- Job: carry a bonded tyre on a ward robot and pass the drive torque to it. 80 are needed a year.
- Datum: the outer end of the drive pulley, on the shaft's axis; z points outward.
- Shaft: 12 mm, ending at z = 13, with a 4 mm key that stands 7.5 from the axis and ends at z = 11. A 20 mm washer must clamp this part against the pulley.
- Tyre: bore 130, width 21, inner edge at z = 9, outside 150.
- A fixed wall fills z = 2.5 to 5 and has a 32 mm hole round the shaft.
- Outer cover: a rim of 121.4 across enters from z = 30.2 to 26.2. Its three M3 screws lie on a 50 mm circle, and its posts land at z = 14.
- Loads: 300 N radially with 180 N sideways at the tread; 4 N·m torque.
- Floor water and disinfectant.

Tyre, shaft and cover are all round and share one axis, so this is a turned piece. 6061 aluminium is light and doesn't rust on wet floors. Left bare, though, it pits in chlorine disinfectant, also at the edges of the tyre's bond. So it is anodised, 15 µm thick, before the tyre goes on. Bore, keyway and threads are masked to keep their fits; shaft, washer and screws cover them.

A 28 mm hub reaches through the wall's hole with 2 mm to spare all round. It is 14 mm long, 1 mm past the shaft's end, so the washer clamps it.

A 5 mm web joins hub and rim. The side force gives 180 x 75 = 13.5 N·m and the tyre's offset of 8 mm adds 2.4. Round the hub that bends the web to about 90 MPa, a third of yield.

The rim is 130 mm outside and 122 inside, which leaves 4 mm under the tyre and 0.3 mm round the cover. Rim, recess and bore are cut in one chucking, so the tread runs true to the shaft.

The keyway is broached. At 4 N·m the key presses 667 N on about 9 x 1.5 mm, or 49 MPa. Three M3 threads go through the web.

The part in OpenSCAD (millimetres):

```openscad
// Wheel. The origin is on the inner end of the hub.

$fn = 192;

LEAD_IN = 0.3;
RIM_D = 130;
RIM_BORE = 122;
TYRE_X = 136;
TYRE_W = 21;
DISC_PCD = 50;
HUB_D = 28;
HUB_X = [127, 141];
AXLE_D = 12;
KEY_W = 4;

WHEEL_BORE = AXLE_D;
HUB_KEYWAY = AXLE_D / 2 + 1.8;

r = WHEEL_BORE / 2;
back = TYRE_X - HUB_X[0];
floor = HUB_X[1] - HUB_X[0];
rim = TYRE_X + TYRE_W - HUB_X[0];
eps = 0.01;

// A profile of (radius, z) revolved about Z.
module turned(points) {
    rotate_extrude() polygon(points);
}

module circle_of(diameter, count, start = 0) {
    for (k = [0 : count - 1])
        rotate([0, 0, start + 360 * k / count])
            translate([diameter / 2, 0, 0])
                children();
}

// Anodised 0.015 mm thick before the tyre is bonded on, with bore, keyway and threads masked
difference() {
    turned([
        [r + LEAD_IN, 0],
        [HUB_D / 2 - 0.5, 0],
        [HUB_D / 2, 0.5],
        [HUB_D / 2, back],
        [RIM_D / 2 - 0.5, back],
        [RIM_D / 2, back + 0.5],
        [RIM_D / 2, rim - 0.5],
        [RIM_D / 2 - 0.5, rim],
        [RIM_BORE / 2 + 0.5, rim],
        [RIM_BORE / 2, rim - 0.5],
        [RIM_BORE / 2, floor],
        [r, floor],
        [r, LEAD_IN]
    ]);

    // Keyway
    translate([0, -KEY_W / 2, -eps])
        cube([HUB_KEYWAY, KEY_W, floor + 2 * eps]);

    // Disc screws
    circle_of(DISC_PCD, 3, 60)
        translate([0, 0, back - eps])
            cylinder(d = 3, h = floor - back + 2 * eps);
}
```
